- Clamps a valve cartridge into a faucet body and covers its end. It is on show and is undone for service.
- Datum: the body's shoulder, z = 0, outward along the valve axis.
- Body thread: M28 × 1 male, z = 2 to 8, with a relief of Ø26.5 between it and the shoulder.
- Cartridge collar: Ø25.5, outer face at z = 10. It must be clamped before the nut reaches the shoulder.
- To be covered: cartridge neck Ø18 to z = 15, and a clip Ø18.5 to z = 16.4.
- A turning stem, Ø10.92, passes through. The lever's hub starts at z = 26.
- Thrust from the cartridge: 1.3 kN at proof pressure.
- Splashed with detergent, but outside all water seals.
- 8,000 a year.

No drinking water reaches this nut, so it can be free-cutting brass C360, turned, with its flats milled, then chromed.

The clamping face lies 9.7 mm from the open end. With the collar's face at z = 10, the nut stops 0.3 mm short of the body's shoulder, so all its force goes into the collar. Proof thrust on the ring between Ø21 and Ø25.5 is 1,310 / 164 = 8 MPa.

The thread ends 2 mm before that face, which leaves a relief for the tool. The hexagon is 32 mm across flats and 11 mm high, with 2 mm of metal outside the thread's major diameter.

Past the collar a 21 mm room clears the neck and clip. The 27 mm nose has 3 mm walls and rounded corners. Its 11.5 mm hole leaves about 0.3 mm round the stem, and at 22 mm long the nut ends 3.7 mm from the lever.

CAD program (FreeCAD, mm):

```python
"""Bonnet nut, along z from its open end, which sits 0.3 mm outward of the body's shoulder."""

import math

import FreeCAD as App
import Part
from FreeCAD import Vector

EDGE = 0.3
BRANCH_END = 48
BONNET_THREAD = 28
MOUTH_X = 56
COLLAR_T = 2
BONNET_X, BONNET_L = BRANCH_END + 0.3, 22
HEX_AF, HEX_D, HEX_FACE, HEX_L, HEX_BEVEL = 32, 36, 31.5, 11, 1.5
NOSE_D, NOSE_FLARE, NOSE_R, BONNET_HOLE = 27, 3, 3, 11.5
BONNET_SEAT, BONNET_ROOM, BONNET_WALL = MOUTH_X + COLLAR_T - BONNET_X, 21, 3


BONNET_OUT = [(HEX_FACE, 0), (HEX_D, HEX_BEVEL), (HEX_D, HEX_L - HEX_BEVEL), (HEX_FACE, HEX_L),
              (NOSE_D, HEX_L + NOSE_FLARE), (NOSE_D, BONNET_L)]
BONNET_IN = [(BONNET_THREAD + 2 * EDGE, 0), (BONNET_THREAD, EDGE), (BONNET_THREAD, BONNET_SEAT), (BONNET_ROOM, BONNET_SEAT),
             (BONNET_ROOM, BONNET_L - BONNET_WALL), (BONNET_HOLE, BONNET_L - BONNET_WALL), (BONNET_HOLE, BONNET_L)]

corners = [Vector(0, d / 2, z) for d, z in BONNET_OUT + BONNET_IN[::-1]]
section = Part.Face(Part.makePolygon(corners + corners[:1]))
turned = section.revolve(Vector(0, 0, 0), Vector(0, 0, 1), 360)
nose_edges = [e for e in turned.Edges
              if isinstance(e.Curve, Part.Circle) and abs(e.Curve.Radius - NOSE_D / 2) < 0.1]
turned = turned.makeFillet(NOSE_R, nose_edges)

# corners of the hexagon on the x axis
hex_r = HEX_AF / math.cos(math.pi / 6) / 2
hex_points = [Vector(hex_r * math.cos(i * math.pi / 3), hex_r * math.sin(i * math.pi / 3), 0) for i in range(6)]
hexagon = Part.Face(Part.makePolygon(hex_points + hex_points[:1])).extrude(Vector(0, 0, BONNET_L))

result = turned.common(hexagon)
Part.show(result)
```
